Warm electronics sit in a robot's bay between a floor and a deck 80 mm above it. Each side panel has a field of vents, 403 × 63 mm, centred 40 mm above the floor. Hold a 60 × 60 × 25 mm fan behind it and make all its air pass the vents.

Measure from the middle of the vent field, at floor level, on the panel's inner face. The floor has M4 threads 160 mm to either side and 32 mm in from the panel. Two 20 mm square posts, 70 mm tall, stand against the panel 115 mm to either side. Bracket and fan may reach 100 mm in from the panel and 270 mm to either side.

The fan has holes for M4 on a 50 mm square. One part should serve both sides, turned by 180°, with the fans diagonally opposite so that air crosses the bay. We need 100 a year. The deck is lowered on last and must seat on its own posts.

A plain fan plate would let air slip round its own edges, so the bracket is a duct. Floor, deck and panel already close three sides. One sheet, bent at both ends, adds the back and the two ends. It is 430 mm long, to span the 403 mm of vents, and 50 mm deep.

It is 2.5 mm 5052-H32, laser-cut; the foot is bent first, then the ends. The top stops 1 mm under the deck, so the deck seats on its posts and not on the duct. Left open, that gap lets air past the vents: it runs 525 mm round the back and ends and opens 5.3 cm², against 18 cm² of vents clear of the posts, so about a fifth of the air is lost. The deck's designer is therefore asked for a soft self-adhesive foam strip, 10 × 2 mm, on the deck's underside along the duct's top edge, which the deck presses to 1 mm as it seats.

The foot's two relief slots open another 0.5 cm², and the 0.3 mm seams at floor and panel 1 cm². Before the panel goes on, 25 mm tape is folded into the corner between wall and floor inside the duct, from over each slot round to the panel. The same foam runs down the outside of each end and stands 1 mm past its edge, for the panel to press back. The vents are then the only way left for the air.

The foot turns in towards the panel. It is 26 mm deep, which ends 4 mm short of the posts, and 3 mm relief slots at its ends keep its bend from tearing the wall. The fan's 57 mm opening sits 160 mm off the middle, so the same part turned round puts the second fan diagonally opposite. Two screws on a diagonal hold the fan.

The part in OpenSCAD (millimetres):

```openscad
// Fan bracket. The origin is at floor level in the middle of the back's outer face, 50 mm in from the panel; y points to the panel and z up.

$fn = 96;
eps = 0.01;

CLEAR_4 = 4.5;  // clearance hole for M4
SKIN = 2.5;
SKIN_BEND = 4;
SEAM = 0.3;
UPPER_H = 80;
FAN_HOLES = 50;
FAN_OPENING = 57;
FAN_X = -160;
FAN_Z = 44;
// each fan's bracket is a duct over the whole vent field
DUCT_L = 430;
DUCT_W = 50;
DUCT_FOOT = [340, 26];
DUCT_RELIEF = 3;
DUCT_H = UPPER_H - 1;  // it stays clear of the deck, which seats on the posts; a foam strip under the deck fills the gap
DUCT_SCREWS = [for (x = [-FAN_X, FAN_X]) [x, 18]];
DUCT_ROOT = SKIN + SKIN_BEND;

// The edge view of a sheet bent around the origin, with its legs along +x and +y.
module strip(size) {
    intersection() {
        square(size);
        difference() {
            offset(r = DUCT_ROOT) translate([DUCT_ROOT, DUCT_ROOT]) square(size);
            offset(r = SKIN_BEND) translate([DUCT_ROOT, DUCT_ROOT]) square(size);
        }
    }
}

module duct_section() {
    for (side = [0, 1])
        mirror([side, 0])
            translate([-DUCT_L / 2, 0])
                strip([DUCT_L / 2 + eps, DUCT_W - SEAM]);
}

// What the duct's wall gives up for the bend of its foot.
module foot_relief() {
    width = DUCT_FOOT[0] + DUCT_RELIEF;
    square([width, 2 * DUCT_ROOT], center = true);
    for (x = [-width / 2, width / 2])
        hull()
            for (k = [-1, 1])
                translate([x, k * (DUCT_ROOT + DUCT_RELIEF / 2)])
                    circle(d = DUCT_RELIEF);
}

// Extrudes a view of the back, with z up, through the duct's wall.
module through_wall() {
    translate([0, SKIN + eps, 0])
        rotate([90, 0, 0])
            linear_extrude(SKIN + 2 * eps)
                children();
}

difference() {
    union() {
        difference() {
            translate([0, 0, SEAM])
                linear_extrude(DUCT_H - SEAM)
                    duct_section();
            through_wall() foot_relief();
        }
        rotate([90, 0, 90])
            linear_extrude(DUCT_FOOT[0], center = true)
                strip([DUCT_FOOT[1], 2 * DUCT_ROOT]);
    }

    through_wall()
        translate([FAN_X, FAN_Z]) {
            circle(d = FAN_OPENING);
            for (k = [-1, 1])
                translate([k * FAN_HOLES / 2, k * FAN_HOLES / 2])
                    circle(d = CLEAR_4);
        }

    for (p = DUCT_SCREWS)
        translate([p[0], p[1], -eps])
            cylinder(d = CLEAR_4, h = SKIN + 2 * eps);
}
```
